This part closes and insulates the last pole of a 240 V transfer switch, whose open right side faces an earthed steel bracket. Positions are (up, toward door) in mm from the shaft's axis.

Live lugs, 21.5 long and 44 high, stand on (−122.5, 17), (64, 81) and (95.5, 5). Bar tails reach heights −143.5 and 116.5. Arc gas leaves upward at (0, 96 to 102). The cabinet's back is at −53.

A Ø22 sleeve turns in it, beside a Ø22.6 washer. M5 ties: (−72, −12), (42, 26), (97, −22), (−120, −14). Lug shields catch on its outside with barbs 24 × 3 × 0.8 at (−125.5, 53.5), (67, 117.5), (98.5, 41.5). Cable spacers do so with barbs 3 × 18 × 0.6 at (−136.75, 37), (78.25, 101), (109.75, 25).

Tightening a lug pushes a bar against it with 23 N m / 64.5 mm = 360 N; the bracket, which ends at heights −135 and 108, backs it. 3,000 a year.

Hot arc gas passes this wall, so it is BMC, a thermoset that does not melt. It is a flat plate, compression-moulded and parted at half its thickness. 3 mm is enough because the bracket behind takes the bars' 360 N. In tightening, only the bar whose tail reaches 116.5 presses beyond the bracket, 8.5 mm above its edge. This bar is 84.5 mm long, so it pushes with 23 N m / 84.5 mm = 270 N. On a strip some 21 mm wide that bends the wall with 73 MPa, and BMC bears about 100. Loosening with the same torque turns the bars the other way and presses the tail at −143.5 instead, 8.5 mm below the bracket. That bar is 84 mm long, so the wall bears the same there.

The outline follows the live parts:

- It stands 10 mm beyond the lugs, at their ends and in front of them.
- It runs 8 mm past both bar tails, so that the path round the edge to the earthed bracket stays long.
- In front of the arc it reaches 135 mm, 33 mm past the gas outlet, and guides the gas upward.
- Its rear edge, at −50, clears the cabinet by 3 mm.

The Ø23 hole leaves at least 0.5 mm round the turning sleeve, and the ties have Ø5.5 holes. Six grooves in the outer face take the barbs. They are 1 mm deep, deeper than the highest barb, and leave 2 mm of wall.

The model, in FreeCAD:

```python
"""End barrier, lying on its inner face: x points up and y toward the door, both from the shaft's axis, and z toward the bracket."""

import FreeCAD as App
import Part
from FreeCAD import Vector
from math import sin, tan

CLEAR = {3: 3.4, 4: 4.5, 5: 5.5, 6: 6.6}  # clearance holes by thread
BASE_V = -50
BARRIER = 3
PLAY = 0.1
TIES = [(-72, -12), (42, 26), (97, -22), (-120, -14)]
UTILITY_V, GENERATOR_V, LOAD_V = 17, 81, 5  # faces of the bars that the lugs sit on
UTILITY_LUG_U, GENERATOR_LUG_U, LOAD_LUG_U = -122.5, 64, 95.5
LUG_L = 21.5
LUG_H = 44
LUG_BORE = 15
LUG_FLOOR = 12.5
SCREWED_TAIL = 21
HOUSING_BACK = BASE_V
OVERHANG = 10
BARRIER_CORNER = 8
BARRIER_ROOT = 1.5
BARRIER_RAMP = (-50, -95)
BARRIER_EAR = (8, 10.5)  # beyond a screwed tail, and above its face
HOUSING_LOW = UTILITY_LUG_U - LUG_L / 2 - OVERHANG
HOUSING_STEP = GENERATOR_LUG_U + LUG_L / 2 + OVERHANG
HOUSING_TOP = LOAD_LUG_U + LUG_L / 2 + OVERHANG
CABLE_V = LUG_FLOOR + LUG_BORE / 2
CABLE_EXITS = [(HOUSING_LOW, UTILITY_V + CABLE_V, -1), (HOUSING_STEP, GENERATOR_V + CABLE_V, 1), (HOUSING_TOP, LOAD_V + CABLE_V, 1)]
SPACER_LEG = 18
SPACER_GRIP = 8
SPACER_BARB = (3, 0.6)
LUG_SEATS = [(UTILITY_LUG_U, UTILITY_V), (GENERATOR_LUG_U, GENERATOR_V), (LOAD_LUG_U, LOAD_V)]
SHIELD_L = 24
SHIELD_LEG = 19
SHIELD_BARB = (3, 0.8)
SHIELD_SEATS = [(u + way * 2 * BARRIER_ROOT, v + LUG_H + OVERHANG) for (u, v), (_, _, way) in zip(LUG_SEATS, CABLE_EXITS)]
HUB = 22
HUB_HOLE = HUB + 1
HOUSING_ENDS = (UTILITY_LUG_U - SCREWED_TAIL - BARRIER_EAR[0], LOAD_LUG_U + SCREWED_TAIL + BARRIER_EAR[0])


def outline(corners):
    """A polygon's face from corners (x, y, radius); radius 0 leaves a corner sharp."""
    points = [Vector(x, y, 0) for x, y, _ in corners]
    arcs = []
    for i, (_, _, radius) in enumerate(corners):
        p = points[i]
        if not radius:
            arcs.append((p,))
            continue
        back = (points[i - 1] - p).normalize()
        ahead = (points[(i + 1) % len(points)] - p).normalize()
        half = back.getAngle(ahead) / 2
        reach = radius / tan(half)
        middle = (back + ahead).normalize() * (radius / sin(half) - radius)
        arcs.append((p + back * reach, p + middle, p + ahead * reach))
    edges = []
    for i, arc in enumerate(arcs):
        edges.append(Part.LineSegment(arcs[i - 1][-1], arc[0]).toShape())
        if len(arc) == 3:
            edges.append(Part.Arc(*arc).toShape())
    return Part.Face(Part.Wire(edges))


def barrier_outline():
    """Stands past the lugs, the bar tails and the gas outlet."""
    utility, generator, load = (v + LUG_H + OVERHANG for v in (UTILITY_V, GENERATOR_V, LOAD_V))
    (low, top), low_ear, top_ear = HOUSING_ENDS, UTILITY_V + BARRIER_EAR[1], LOAD_V + BARRIER_EAR[1]
    return outline([
        (HOUSING_LOW, low_ear, 0),
        (low, low_ear, BARRIER_ROOT),
        (low, HOUSING_BACK, 0),
        (top, HOUSING_BACK, 0),
        (top, top_ear, BARRIER_ROOT),
        (HOUSING_TOP, top_ear, 0),
        (HOUSING_TOP, load, BARRIER_CORNER),
        (HOUSING_STEP, load, BARRIER_ROOT),
        (HOUSING_STEP, generator, BARRIER_CORNER),
        (BARRIER_RAMP[0], generator, BARRIER_CORNER),
        (BARRIER_RAMP[1], utility, BARRIER_CORNER),
        (HOUSING_LOW, utility, BARRIER_CORNER),
    ])


def groove(u, v, length, width):
    """A pocket in the barrier's outer face, centred on (u, v)."""
    depth = SHIELD_BARB[1] + 2 * PLAY
    return Part.makeBox(length, width, depth, Vector(u - length / 2, v - width / 2, BARRIER - depth))


def barb_grooves():
    """Where the lug shields and the cable spacers catch in an outer barrier."""
    shields = [
        groove(u, v - SHIELD_LEG + SHIELD_BARB[0] / 2, SHIELD_L + 4 * PLAY, SHIELD_BARB[0] + 2 * PLAY)
        for u, v in SHIELD_SEATS
    ]
    spacers = [
        groove(u - way * (SPACER_GRIP - SPACER_BARB[0] / 2), v, SPACER_BARB[0] + 2 * PLAY, SPACER_LEG + 4 * PLAY)
        for u, v, way in CABLE_EXITS
    ]
    return shields + spacers


barrier = barrier_outline().extrude(Vector(0, 0, BARRIER))
holes = [Part.makeCylinder(HUB_HOLE / 2, BARRIER)]
holes += [Part.makeCylinder(CLEAR[5] / 2, BARRIER, Vector(u, v, 0)) for u, v in TIES]
for tool in holes + barb_grooves():
    barrier = barrier.cut(tool)

result = barrier
Part.show(result)
```
